- Locks a centrifuge's lid; its top swings forward to release. Datum: pivot axis, middle of the hook's thickness, locked; x right, y rear, z up, in mm.
- Pivot pin: 4.94 diameter, along x, free from x −1.5 to 1.5.
- Lid striker: plate 2.28 thick, y −1.3 to 1, coming straight down. Its eye is 9 wide and 10 high, lower edge at z 44. It pulls up with 130 N.
- Solenoid: 4 mm cross pin at y −28, z 0, in a 3.6 wide fork; pulls 3.9 down with 15 N. A spring returns it.
- Emergency wire: pushes down at x 7, y −18.
- Bracket, x 16.8 to 19.1: window y −24 to −11, z 8.2 to 14.7. Its upper edge is the locked stop.
- Switch lever behind it: x 20.5 to 24, y −17; held up at z 14.7 when locked.
- Indoors, no servicing; 4,000 a year.

All the hook's work lies in one plane except the wire, the stop and the switch, and a single folded paddle serves those three. So it is laser cut from 2.66 mm S355 and folded once. The bore is then finished to 5 mm, the edges are tumbled and the part is zinc plated.

The striker pulls within 0.2 mm of the pivot's line, so a tug doesn't turn the hook open. The stem has to pass in front of the striker, 7.3 mm off that line. At 10 mm wide it sees 130 / 26.6 + 130 × 7.3 × 6 / (2.66 × 10²) = 26 MPa.

With its tip rounded, the nose reaches 1.5 mm past the striker. Its sloping top lets the falling striker push the hook aside. Opening by 8° moves the nose 44 × sin 8° = 6.1 mm, where 3.8 mm is needed.

The arm's hole is a 5.6 × 4.3 mm slot, because the plunger runs straight and the arm swings. The paddle is 10 mm wide under the wire and 7.5 mm through the window.

The part in OpenSCAD (millimetres):

```openscad
// Hook, drawn lying flat: x here is the brief's y (rear), y its z (up) and z its x (right).
// The pivot's axis runs through the origin; the sheet's left face is z = 0, so the brief's datum is at z = t / 2.

$fn = 96;

HOOK_H = 44;
HOOK_T = 2.66;
HOOK_ARM = 28;
HOOK_BORE = 5;
PADDLE_AT = [-23.5, 8];  // where the bend starts
PADDLE_RADIUS = 1.5;     // its inner radius in thicknesses
PADDLE_ROOT = 10;
PADDLE_W = 7.5;
PADDLE_L = 20;

t = HOOK_T;
bend_height = (1 + PADDLE_RADIUS) * t;
eps = 0.01;

// Rounds the outer and the inner corners of a profile.
module rounded(r) {
    offset(r = -r) offset(r = 2 * r) offset(delta = -r) children();
}

// The striker pulls in line with the pivot, so the lid's pull does not open it.
module hook_blank() {
    start = PADDLE_AT[0];
    level = PADDLE_AT[1];
    stem = [
        [5.5, -5.5], [5.5, 24], [-2.5, 36], [-2.5, HOOK_H], [3, HOOK_H],
        [-6.5, HOOK_H + 13], [-12.5, HOOK_H], [-12.5, 32], [-5, 21], [-5, 5]
    ];
    arm = [
        [start + PADDLE_ROOT, 5], [start + PADDLE_ROOT, level], PADDLE_AT, [start, 5],
        [-HOOK_ARM - 5, 5], [-HOOK_ARM - 5, -3.9], [-9, -3.9], [-5.5, -5.5]
    ];
    difference() {
        union() {
            rounded(0.5) polygon(concat(stem, arm));
            // the bend's root keeps its square corners
            translate([start, level - 1]) square([PADDLE_ROOT, 1]);
        }
        circle(d = HOOK_BORE);
        translate([-HOOK_ARM, 0]) slot(5.6, 4.3);
    }
}

module slot(length, width) {
    hull()
        for (side = [-1, 1])
            translate([side * (length - width) / 2, 0]) circle(d = width);
}

// The release wire pushes on its wide part; its end works the hook switch.
module paddle() {
    step = PADDLE_ROOT - PADDLE_W;
    rounded(1)
        polygon([
            [0, 0], [PADDLE_ROOT, 0], [PADDLE_ROOT, PADDLE_L],
            [step, PADDLE_L], [step, 9], [0, 7]
        ]);
    // square corners where it stands on the bend
    square([PADDLE_ROOT, 2]);
}

module bend() {
    translate([0, 0, bend_height])
        rotate([0, 90, 0])
            rotate_extrude(angle = 90)
                translate([PADDLE_RADIUS * t, 0]) square([t, PADDLE_ROOT]);
}

union() {
    linear_extrude(t) hook_blank();
    translate(PADDLE_AT) {
        bend();
        translate([0, bend_height, bend_height])
            rotate([90, 0, 0])
                linear_extrude(t) paddle();
    }
}
```
